The circuit board of a 25 g quadcopter carries its motion sensor, so it must not be bolted hard to the frame. Four of these parts hold it, one at each corner.

Heights are in mm from the shoulder of the frame's post.

- Post: shoulder 4 across; above it a spigot, 2.9 across at the shoulder and 2.8 at its top, 3.2 high.
- Board: 0.8 thick, underside at 1.2, with a round eye of 3.9.
- A flat washer or boss, at least 4 across, comes down to the spigot's top at 3.2 and stops there.
- The part is pushed into the eye by hand, then set on the post with the board.
- Load: a 3 g board in a 1.5 m fall stopped in 5 mm, about 2.2 N on each part.
- Rotors shake the frame at 370 to 680 Hz; the board must not resonate there.
- 10 to 50 °C; 200,000 a year.

The board needs rubber above, below and inside its eye, so the part is a spool: 5 mm across, with a waist of 3.9 mm and a 2.8 mm bore. The lips reach 0.55 mm over the board. They fold inward to pass the eye while the bore is still empty, and their outer edges are rounded by 0.5 mm to start them.

As moulded it is 3.5 mm tall in a space of 3.2. The screw therefore squeezes each lip by 0.15 mm and stops on the spigot, so the preload doesn't depend on the assembler's hand.

I choose silicone, which stays springy over the whole temperature range. Solid lips keep it fairly stiff: I estimate a resonance near 1 kHz, above the rotor band, still to be tested. So it softens only knocks much shorter than its own period of 1 ms. The stop after a 1.5 m fall lasts about 1.8 ms, and the board feels it in full, at worst twice over: 4.4 N on a lip's 7.7 mm², or 0.6 MPa, which silicone bears. Nor does it filter rotor vibration: at 680 Hz it magnifies it about 1.9 times. It is pressed in a mould that parts along the axis; once the core pin is drawn, the lips can give and release.

The model, in build123d:

```python
"""Damper. As moulded; z = 0 is the shoulder of its post."""

from build123d import *

SPIGOT_D = 2.8
DAMPER_D, DAMPER_WAIST, DAMPER_LIP = 5, 3.9, 1.2
DAMPER_SQUEEZE = 0.15  # each lip is this much taller before the screw is home
BOARD_T = 0.8

height = 2 * (DAMPER_LIP + DAMPER_SQUEEZE) + BOARD_T
with BuildPart() as damper:
    with BuildSketch(Plane.XZ) as section:
        with Locations((SPIGOT_D / 2, -DAMPER_SQUEEZE)):
            Rectangle((DAMPER_D - SPIGOT_D) / 2, height, align=(Align.MIN, Align.MIN))
        fillet(section.vertices().group_by(Axis.X)[-1], 0.5)
        with Locations((DAMPER_WAIST / 2, DAMPER_LIP)):
            Rectangle(DAMPER_D, BOARD_T, align=(Align.MIN, Align.MIN), mode=Mode.SUBTRACT)
    revolve(axis=Axis.Z)

result = damper.part
```
